- Holds six flexible lines side by side where they pass from a fixed base on to a swinging arm. The arm turns 17.3° each cycle and tugs at them.
- Lines: three air hoses of 6 mm on one side of the fixing; a 6.4 mm cable and two 3 mm leads on the other. The order is the same at every clamp.
- Three of the four clamps in a product lie in a duct 59 mm wide and 12 mm deep, with a flat floor. Nothing may stand above the duct's edge.
- The fourth sits on a flat support outside the duct.
- Each place offers one M4 thread; in the duct it stands on the duct's centreline.
- Hoses must stay open, and no edge may cut a sheath.
- Dry hall; 160 a year.

One screw has to hold six lines of three sizes, so each line gets its own groove, open towards the floor. Every groove is 0.2 mm shallower than its line. The clamp therefore seats on the floor and nips each line by the same small amount, whatever its size, and a 6 mm hose stays open.

The bar is 58 mm long, which leaves 0.5 mm at each side of the duct. It is 9 mm high: 2.8 mm of material remains over the thickest cable, and 3 mm of the duct's depth is left for a low M4 head. Along the lines it measures 10 mm. The 4.5 mm screw hole is in the middle, with at least 1.2 mm of wall to the grooves beside it.

I mill it from acetal, which is slippery and softer on sheaths than metal. That alone doesn't spare the sheaths: the lines are tugged against the ends of their grooves at every swing, and a square rim there could cut them. All twelve rims are therefore rounded by 0.5 mm, which leaves 9 mm of each groove at its full nip. All grooves run straight through with round roofs, so they are cut from one side, and a small ball cutter rounds their rims in the same setting. At 160 a year a mould wouldn't pay.

The part in CadQuery (millimetres):

```python
"""Main clamp."""

import cadquery as cq

CLEARANCE = {3: 3.4, 4: 4.5, 5: 5.5, 6: 6.6, 8: 9, 10: 11}
HOSE = 6
LEAD = 3
HEAD_CABLE = 6.4
CLAMP_WIDTH, CLAMP_HEIGHT, CLAMP_PINCH = 10, 9, 0.2
RIM_ROUND = 0.5  # at both ends of each groove, where the lines are tugged
MAIN_LANES = {"far hose": (24.5, HOSE), "near hose": (15.5, HOSE), "head hose": (6.5, HOSE), "head cable": (-7, HEAD_CABLE), "traverse home": (-16, LEAD), "traverse stop": (-23, LEAD)}
MAIN_CLAMP = 58
length = MAIN_CLAMP
lanes = MAIN_LANES

clamp = cq.Workplane("XY").box(length, CLAMP_WIDTH, CLAMP_HEIGHT, centered=(True, True, False))
for x, d in lanes.values():
    lane = (
        cq.Workplane("XZ")
        .center(x, 0)
        .slot2D(2 * (d - CLAMP_PINCH), d, angle=90)
        .extrude(CLAMP_WIDTH, both=True)
    )
    clamp = clamp.cut(lane)
clamp = clamp.faces("|Y").edges("not(|X or <X or >X)").fillet(RIM_ROUND)  # the grooves' rims, without the bar's own outline
clamp = clamp.faces(">Z").workplane(origin=(0, 0, 0)).hole(CLEARANCE[4])

result = clamp
```
